- Centres the lower end of a suspension spring and serves as the striking face of the bump stop. 100 a year, indoors.
- Datum: the flat pad that it stands on, 22 mm wide, with an M4 thread on the spring's axis.
- Spring: 34 outside, 30 inside, 41 N at rest. Its end coil must rest 4 above the pad.
- A rubber buffer, 15 in diameter, hangs inside the spring with its face 28 above the pad. It must meet this part once the pad has risen 16 mm.
- Force on the buffer: up to about 210 N.
- The pad is part of a swing arm, whose pivot lies 150 mm ahead of the spring's axis and 38 mm below the pad. It tilts by 6.1° as it moves, and the coils must not grate.

The buffer's face is 28 above the pad and must be met after 16 mm, so the seat is 12 mm tall. That height is the bump stop's setting.

I turn it from acetal rod, which lets the end coil shift as the pad tilts. The flange is 34 across and 4 thick. Above it a 29 mm spigot leaves 0.5 mm a side in the spring, and its 1 mm chamfer leads the coils on.

An M4 cap screw holds it through the middle. Its head is 4 high in an 8 mm counterbore 5 deep, so the rubber lands on plastic and not on the screw. At the stop the seat's top, 50 mm above the pivot, has swung 150 (1 - cos 6.1°) + 50 sin 6.1° = 6.2 mm towards it, so the buffer lands off centre. The tilted face meets the rubber's far edge first, about 1 mm early, and the rubber gives. Even if only the far half of the buffer bears, that is 210/88 = 2.4 MPa, which acetal carries easily.

The model, in CadQuery:

```python
"""Spring seat."""

import cadquery as cq

CLEAR = {3: 3.4, 4: 4.5, 5: 5.5, 6: 6.6, 8: 9}
SPRING_OD = 34
SEAT_D = SPRING_OD
SEAT_FLANGE = 4
SEAT_SPIGOT = 29
SEAT_TALL = 12


def make_spring_seat():
    return (
        cq.Workplane("XY")
        .circle(SEAT_D / 2)
        .extrude(SEAT_FLANGE)
        .union(
            cq.Workplane("XY")
            .circle(SEAT_SPIGOT / 2)
            .extrude(SEAT_TALL)
            .faces(">Z")
            .chamfer(1)
        )
        .faces(">Z")
        .workplane(origin=(0, 0, SEAT_TALL))
        .cboreHole(CLEAR[4], 8, 5)
    )


result = make_spring_seat()
```
